On each wheel of a track robot, something must keep the wheel's boss off the axle bearing and pass side thrust to the bearing's inner ring.

- Axle: ground, 12 mm, without a shoulder.
- Bearing: 6001, its outer face taken as zero. The inner ring is about 17 mm across at the face; the seal beyond it must not be touched.
- Wheel boss: flat face 4 mm out from zero, 24 mm across.
- Side thrust: up to 100 N. The part turns with axle and wheel.
- Wet tunnel air, no repainting or greasing.
- It must slide on by hand.
- 480 a year.

The gap sets the length at 4 mm. What remains is to touch the inner ring and nothing else. An outside diameter of 16 mm stays 0.5 mm inside the ring's 17 mm edge all round, so the seal runs free.

The bore is 12.2 mm, which slides over the ground axle by hand. Both ends have 0.3 mm chamfers inside and out, so no burr holds the faces apart. The remaining contact ring, 12.8 to 15.4 mm, has an area of 58 mm². At 100 N that is 1.7 MPa.

I turn it from 16 mm bar of stainless 303. The grade is stocked as bar, seldom as tube, and a bore this short is quickly drilled. It cuts freely, and it needs no coating in the wet.

The part in build123d (millimetres):

```python
"""Axle spacer."""

from build123d import *

AXLE_D = 12
WHEEL_BOSS_X = 78
CHEEK_X = 64
CHEEK_T = 10
CHEEK_OUT = CHEEK_X + CHEEK_T
SHAFT_D = 25
COLLAR_D = 28
HEAD_BEARING = (SHAFT_D, 37, 7)  # 6805
HUB_Z = 32
RING_L = 5
BEARING_Z = HUB_Z - 1 - HEAD_BEARING[2]
WORM_WHEEL_HUB_END = 7
SHIM_T = 0.5  # only for the "pan" and "tilt" spacers


def turned(profile, mode=Mode.ADD):
    """Revolves a list of (radius, z) about z."""
    with BuildSketch(Plane.XZ) as section:
        with BuildLine():
            Polyline(*profile, close=True)
        make_face()
    revolve(section.sketch, Axis.Z, mode=mode)


def ring_profile(bore, outside, length, edge=0.3):
    a, b = bore / 2, outside / 2
    return [(a + edge, 0), (b - edge, 0), (b, edge), (b, length - edge), (b - edge, length), (a + edge, length), (a, length - edge), (a, edge)]


def make_spacer(bore, outside, length):
    with BuildPart() as spacer:
        turned(ring_profile(bore, outside, length))
    return spacer.part


SPACERS = {  # bore, outside, length
    "axle": (AXLE_D + 0.2, 16, WHEEL_BOSS_X - CHEEK_OUT),
    "inner": (SHAFT_D + 0.2, COLLAR_D, RING_L),
    "outer": (34, HEAD_BEARING[1] - 0.2, RING_L),
    "pan": (SHAFT_D + 0.2, COLLAR_D, RING_L - SHIM_T),
    "tilt": (SHAFT_D + 0.2, COLLAR_D, BEARING_Z - WORM_WHEEL_HUB_END - SHIM_T),
}

result = make_spacer(*SPACERS['axle'])
```
